Lower body half of a 26 g folding pocket quadcopter. Millimetres from the body's centre; ground z 0, nose toward −y.

- Four arms pivot at (±16.5, ±16.5): bore 6.3, barrel 8.4 across, underside z 11.5. Their 5-wide webs stop on the outward diagonal and 115° anticlockwise of it.
- Canopy: 28.3 square, meeting at z 14.7; 1.4 × 5 screws rise on the pivot axes.
- Main board: 25.8 square, z 13.9 to 14.7, 1.4 holes at (±10.6, −7), (±10.6, 6).
- Video board: 16 × 15.5, underside z 11.4, 1.4 holes at (−6.6, −7.8), (6.6, 4.8).
- Camera: 5 square, axis z 14.75, back y −10.5, lens barrel 3.7 across.
- Cell: 17 × 25, packed up to z 10.4; its two 0.9 leads rise side by side around (6.4, −11.8). Its cover, 22 × 28, meets at z 3.4 and hooks over z 11.4 at x ±10.
- Rear: Micro-B socket x 4.6, switch x −4.4.
- Two 0.45 motor leads per corner.
- 1.5 m falls; straight-opening mould; 200,000 yearly.

Everything is located from this piece, so one ABS injection moulding carries it all. A 1 mm deck at z 10.4 to 11.4 divides the cell's box below from the tray above, and both open straight along the mould's draw. The walls are about 1 mm.

Each arm turns on a hollow post 6.1 mm across, which leaves 0.2 mm of play in the 6.3 bore. The hollow takes the screw's head, so pivot and fastening share one place. A curved wall behind each barrel ends where the web must stop, and a gusset backs it against crashes.

Stepped pillars carry the main board at z 13.9, with 1.2 mm pegs through its holes; two short pegs locate the video board. A collar on each post keeps the motor leads off the screw's boss, and a fork keeps them side by side while they are soldered. Its slot is about 0.1 mm wider than the pair, so they are held fast only when the canopy clamps them.

The camera's bore and the rear openings run out at the seam, so they need no side core. So do the two nicks in the front wall, from z 11.8 up to z 14.7: closed above at z 12.6, they would lock the piece in a straight-opening mould. They are 0.17 mm deep, drafted like the wall, and leave at least 0.8 mm of it behind them. Two slots, 1.2 mm wide, let a screwdriver free the cover's hooks.

CAD program (CadQuery, mm):

```python
"""Lower shell."""

import math
import cadquery as cq

WALL = 0.9  # of the shells
LINK_WALL = 1.05  # of the gussets, which take the knocks
DRAFT = 0.6
PLAY = 0.1
BLEND = 0.3
PIVOT = 16.5  # from the middle, in x and y
FOLD = 115  # anticlockwise from above
CORNERS = {"front left": 225, "front right": 315, "rear right": 45, "rear left": 135}
BELLY_Z = 3.4
LUG_Z = 10.2
FLANGE_Z = 10.4
DECK_Z = 11.4
SEAM_Z = 14.7
BODY = 28.4
BELLY_W, BELLY_L, BELLY_R = 22, 28, 1.4
SILL_W = 15
SILL_OUT = 15.2
PANEL_W = 4.4
INTAKE_SILL = 12
NICK_X, NICK_W, NICK_Z, NICK_DEPTH, BAND_Z = 8, 1.2, 11.8, 0.2, 12.6
BEZEL_R, BEZEL_OUT, SNOUT_R, SNOUT_OUT, LENS_BORE_R = 3.5, 15.5, 2.8, 17.6, 1.9
CAMERA_Z = SEAM_Z + PLAY / 2
BARREL_R, BORE_R = 4.2, 3.15
SOCKET_R, SOCKET_OUT = BARREL_R + PLAY, 5.35  # the curved stop wall of both shells
LUG_R, LUG_NECK_W, LUG_NECK_L = SOCKET_OUT, 6, 6.5
BAND_R, BAND_END = 5.8, 3.2  # the band round the lower stop wall
POST_R, POST_TOP = BORE_R - PLAY, 16.4
COLLAR_R, COLLAR_BORE_R, COLLAR_TOP = 2.5, 1.55, 18.1  # keeps the motor's leads off the screw boss
NECK_W = 4
NECK_L = 5.7
GUSSET_END, GUSSET_TOP = 10.2, 13.6
SCREW_HOLE_D = 1.7
SCREW_Z = 13.5
MOTOR_LEAD_D = 0.45
WIRE_SLOT_W = 2.4
WIRE_GRIP_Z = 17.7
FORK_TOP = 18.25
LEAD_IN = 0.3
WEB_W = 5
BOARD_T = 0.8
BOARD_Z = SEAM_Z - BOARD_T
RISER_Y = -11.8
PEGS = [(side * 10.6, y) for side in (-1, 1) for y in (-7, 6)]
PEG_D = 1.2
PEG_TOP = 16.2
PILLAR_R = 1.1
CAMERA = 5
CAMERA_L = 2.5
CAMERA_Y = -13
CAMERA_BACK = CAMERA_Y + CAMERA_L
CRADLE_TOP, RIBBON_W = 13.6, 4
VIDEO_Y = -1.5
VIDEO_PEGS = [(-6.6, -7.8), (6.6, 4.8)]
DECK_WINDOW, CELL_LEAD_HOLE, CELL_LEAD_AT = (10, 12.5), (3.8, 2), (6.4, RISER_Y)
HOOK_X = 10
HOOK_SLOT = (1.7, 4.2)
RELEASE_W = 1.2
RELEASE_TOP = 8.4
SWITCH_AT = (-4.4, 11.1)
CHARGE = (7.5, 5, 2.45)
CHARGE_AT = (4.6, (BODY - CHARGE[1]) / 2)  # its mouth is flush with the rear wall, so that the plug's grip stays outside the sill
PORTS = [(SWITCH_AT[0], 3.6, 12.4, 2), (CHARGE_AT[0], CHARGE[0] + 2 * PLAY, DECK_Z - PLAY, CHARGE[1] + LEAD_IN)]  # (x, width, sill, depth) of the openings in the rear wall
LEAN = math.tan(math.radians(DRAFT))

ROOM = BODY - 2 * WALL
GRIP_R = (SOCKET_R + SOCKET_OUT + PLAY) / 2
PIVOTS = [cq.Location((0, 0, 0), (0, 0, 1), angle) * cq.Location((PIVOT * math.sqrt(2), 0, 0)) for angle in CORNERS.values()]


def polar(radius, angle):
    return radius * math.cos(math.radians(angle)), radius * math.sin(math.radians(angle))


def placed(part, places):
    """Copies of a part at several locations."""
    return cq.Workplane(obj=cq.Compound.makeCompound([part.val().moved(place) for place in places]))


def at_points(points):
    return [cq.Location((x, y, 0)) for x, y in points]


def pair(spacing):
    """Two locations on the x axis, on either side of the middle."""
    return at_points([(-spacing / 2, 0), (spacing / 2, 0)])


def turned(profile):
    """The solid of an (r, z) outline turned about the z axis."""
    return cq.Workplane("XZ").polyline(profile).close().revolve(360, (0, 0, 0), (0, 1, 0))


def drafted(width, length, z_wide, z_narrow, at=(0, 0), draft=DRAFT, radius=0):
    """A block that has its size at z_wide and narrows toward z_narrow."""
    less = abs(z_narrow - z_wide) * math.tan(math.radians(draft))
    sections = []
    for z, inset in ((z_wide, 0), (z_narrow, less)):
        section = cq.Sketch().rect(width - 2 * inset, length - 2 * inset)
        if radius:
            section = section.vertices().fillet(radius - inset)
        sections.append(section.moved(cq.Location((at[0], at[1], z))))
    return cq.Workplane().placeSketch(*sections).loft(ruled=True)


def rims(part, z, radius):
    """The round edges of one radius at one level."""
    return part.edges("%CIRCLE").filter(lambda edge: abs(edge.Center().z - z) + abs(edge.radius() - radius) < PLAY / 10)


def arm_sweep(margin=0):
    """The plan of all that the web passes over between its two stops."""
    half, reach = WEB_W / 2 + margin, 2 * SOCKET_OUT
    folded_side, along = polar(half, FOLD + 90), polar(reach, FOLD)
    return [(0, -half), (reach, -half), polar(reach * 1.5, FOLD / 2), (folded_side[0] + along[0], folded_side[1] + along[1]), folded_side]


def stop_wall(z0, z1):
    """The curved wall behind a barrel, before its bore is cut."""
    sweep = (
        cq.Workplane(origin=(0, 0, z0))
        .polyline(arm_sweep()).close()
        .workplane(offset=z1 - z0)
        .polyline(arm_sweep((z1 - z0) * LEAN)).close()
        .loft(ruled=True)
    )
    return (
        turned([(0, z0), (SOCKET_OUT, z0), (SOCKET_OUT - (z1 - z0) * LEAN, z1), (0, z1)])
        .union(drafted(NECK_L, NECK_W + 2 * PLAY, z0, z1, at=(-NECK_L / 2, 0)))
        .cut(sweep)
    )


def bezel_half():
    """The half of the camera's bezel below the seam."""
    inner = ROOM / 2 + WALL / 2
    above = cq.Workplane(origin=(0, 0, SEAM_Z)).box(BODY, 2 * BODY, BODY, centered=(True, True, False))
    return (
        cq.Workplane(origin=(0, 0, CAMERA_Z))
        .polyline([(0, -inner), (BEZEL_R, -inner), (BEZEL_R, LEAD_IN - BEZEL_OUT), (BEZEL_R - LEAD_IN, -BEZEL_OUT), (SNOUT_R, -BEZEL_OUT),
                   (SNOUT_R, LEAD_IN - SNOUT_OUT), (SNOUT_R - LEAD_IN, -SNOUT_OUT), (0, -SNOUT_OUT)])
        .close()
        .revolve(360, (0, 0, 0), (0, 1, 0))
        .cut(above)
    )


def lens_bore():
    return cq.Workplane("XZ", origin=(0, WALL - ROOM / 2, CAMERA_Z)).circle(LENS_BORE_R).extrude(SNOUT_OUT)


def make_lower_shell():
    rise = SEAM_Z - DECK_Z
    hollow_r = POST_R - WALL
    corner = turned([(0, DECK_Z), (SOCKET_OUT + PLAY, DECK_Z), (SOCKET_OUT + PLAY - rise * LEAN, SEAM_Z), (0, SEAM_Z)])
    room = (
        drafted(ROOM - 2 * PLAY, ROOM - 2 * PLAY, SEAM_Z, DECK_Z)
        .cut(placed(corner, PIVOTS))
        .edges("<Z").fillet(BLEND)
    )
    bay = (
        drafted(BELLY_W - 2 * WALL, BELLY_L - 2 * WALL, BELLY_Z, FLANGE_Z, radius=BELLY_R - WALL)
        .edges(">Z").fillet(BLEND)
    )
    gusset = (
        cq.Workplane("XZ")
        .polyline([(-SOCKET_OUT, DECK_Z), (-SOCKET_OUT, GUSSET_TOP), (-GUSSET_END, DECK_Z + LEAD_IN), (-GUSSET_END, DECK_Z)])
        .close()
        .extrude(LINK_WALL, both=True)
        .intersect(drafted(2 * GUSSET_END, LINK_WALL, DECK_Z, GUSSET_TOP))
    )
    band = (
        turned([(0, BAND_Z), (BAND_R, BAND_Z), (BAND_R - (SEAM_Z - BAND_Z) * LEAN, SEAM_Z), (0, SEAM_Z)])
        .cut(cq.Workplane(origin=(0, -BAND_END, SEAM_Z)).box(3 * BAND_R, 3 * BAND_R, 3 * BAND_R, centered=(True, False, True)))
    )
    # the motor's two leads are laid in the fork before they are soldered
    fork = (
        drafted(WALL + PLAY / 2, WIRE_SLOT_W - 3 * PLAY, SEAM_Z, FORK_TOP, at=(-GRIP_R, 0), radius=BLEND)
        .cut(drafted(3, 2 * MOTOR_LEAD_D + 3 * PLAY, FORK_TOP, WIRE_GRIP_Z, at=(-GRIP_R, 0), draft=15))
    )

    # Flange, tray and belly box
    shell = (
        drafted(BODY, BODY, DECK_Z, FLANGE_Z, draft=0)
        .union(drafted(BODY, BODY, DECK_Z, SEAM_Z))
        .union(drafted(BELLY_W + 2 * PLAY, BELLY_L + 2 * PLAY, FLANGE_Z, BELLY_Z, radius=BELLY_R))
        .union(drafted(SILL_W, SILL_OUT, DECK_Z, FLANGE_Z, at=(0, SILL_OUT / 2), draft=0, radius=1))
        .union(bezel_half())
    )

    # Lugs with their stop walls
    lug = (
        cq.Workplane(origin=(0, 0, LUG_Z)).circle(LUG_R).extrude(DECK_Z - LUG_Z)
        .union(cq.Workplane(origin=(-LUG_NECK_L / 2, 0, LUG_Z)).rect(LUG_NECK_L, LUG_NECK_W).extrude(DECK_Z - LUG_Z))
    )
    socket = turned([(0, DECK_Z), (SOCKET_R, DECK_Z), (SOCKET_R + rise * LEAN, SEAM_Z), (0, SEAM_Z)])
    shell = (
        shell.union(placed(lug, PIVOTS))
        .cut(bay)
        .union(placed(stop_wall(DECK_Z, SEAM_Z), PIVOTS))
        .union(placed(band, PIVOTS))
        .cut(placed(socket, PIVOTS))
        .cut(room)
        .cut(lens_bore())
    )

    # Hollow posts that the arms turn on, with the screws' seats. The leads go round the collar, and a rib bars the side on which folding would stretch them
    top_r = POST_R - (POST_TOP - DECK_Z) * LEAN
    post = turned([(0, DECK_Z), (POST_R, DECK_Z), (top_r, POST_TOP - LEAD_IN), (top_r - LEAD_IN, POST_TOP), (COLLAR_R, POST_TOP), (COLLAR_R - PLAY / 5, COLLAR_TOP),
                   (COLLAR_BORE_R + LEAD_IN, COLLAR_TOP), (COLLAR_BORE_R + PLAY / 2, COLLAR_TOP - LEAD_IN), (COLLAR_BORE_R, SEAM_Z), (0, SEAM_Z)])
    rib = drafted(WALL, WALL, POST_TOP - LEAD_IN, WIRE_GRIP_Z, at=(0, -COLLAR_R))
    seat = turned([(0, LUG_Z), (hollow_r, LUG_Z), (hollow_r - PLAY, SCREW_Z), (SCREW_HOLE_D / 2, SCREW_Z), (SCREW_HOLE_D / 2, SEAM_Z), (0, SEAM_Z)])
    shell = shell.union(placed(post, PIVOTS)).union(placed(rib, PIVOTS)).cut(placed(seat, PIVOTS))

    # Gussets behind the stop walls, and forks on top of these walls
    shell = shell.union(placed(gusset, PIVOTS)).union(placed(fork, PIVOTS))

    # Pillars and pegs for both boards
    tip = PEG_D / 2 - LEAD_IN
    pillar = turned([(0, DECK_Z), (PILLAR_R + PLAY, DECK_Z), (PILLAR_R, BOARD_Z), (PEG_D / 2, BOARD_Z), (PEG_D / 2, PEG_TOP - LEAD_IN), (tip, PEG_TOP), (0, PEG_TOP)])
    video_peg = turned([(0, DECK_Z), (PEG_D / 2, DECK_Z), (PEG_D / 2, DECK_Z + 1), (tip, DECK_Z + 1 + LEAD_IN), (0, DECK_Z + 1 + LEAD_IN)])
    shell = shell.union(placed(pillar, at_points(PEGS))).union(placed(video_peg, at_points(VIDEO_PEGS)))
    shell = (
        rims(shell, DECK_Z, POST_R)
        .add(rims(shell, DECK_Z, PILLAR_R + PLAY))
        .add(rims(shell, SCREW_Z, hollow_r - PLAY))
        .fillet(BLEND)
    )

    # Cradle of the camera
    side, back = CAMERA / 2 + PLAY, CAMERA_BACK + PLAY
    cradle = (
        cq.Workplane(origin=(0, 0, DECK_Z))
        .polyline([(side, -ROOM / 2), (side + WALL, -ROOM / 2), (side + WALL, back + WALL), (RIBBON_W / 2 + PLAY, back + WALL), (RIBBON_W / 2 + PLAY, back), (side, back)])
        .close()
        .extrude(CRADLE_TOP - DECK_Z)
        .mirror("YZ", union=True)
    )
    shell = shell.union(cradle)

    # Openings in the deck: an air gap under the video board, and ways for the cell's leads and the cover's hooks
    hook_slot = drafted(*HOOK_SLOT, DECK_Z, FLANGE_Z - BLEND, draft=0)
    shell = (
        shell.cut(drafted(*DECK_WINDOW, DECK_Z, FLANGE_Z - BLEND, at=(0, VIDEO_Y), draft=0, radius=1))
        .cut(drafted(*CELL_LEAD_HOLE, DECK_Z, FLANGE_Z - BLEND, at=CELL_LEAD_AT, draft=0, radius=0.5))
        .cut(placed(hook_slot, pair(2 * HOOK_X + PLAY - HOOK_SLOT[0])))
    )

    # Slots through which a screwdriver presses the cover's hooks free; the barbs are twice as wide, and ride over them
    shell = shell.cut(placed(drafted(2 * WALL, RELEASE_W, BELLY_Z, RELEASE_TOP), pair(BELLY_W - WALL)))

    # Openings for the switch and the charging plug
    for x, width, sill, depth in PORTS:
        shell = shell.cut(drafted(width + 2 * PLAY, 2 * depth, SEAM_Z, sill, at=(x, BODY / 2), draft=1))

    # An intake in each side wall lets air across the video board
    shell = shell.cut(placed(drafted(3, PANEL_W - 2 * PLAY, SEAM_Z, INTAKE_SILL), pair(BODY)))

    # Two nicks in the front wall, open at the seam so that the mould can draw
    return shell.cut(placed(drafted(NICK_W, 2 * NICK_DEPTH, SEAM_Z, NICK_Z, at=(0, -BODY / 2)), pair(2 * NICK_X)))


result = make_lower_shell()
```
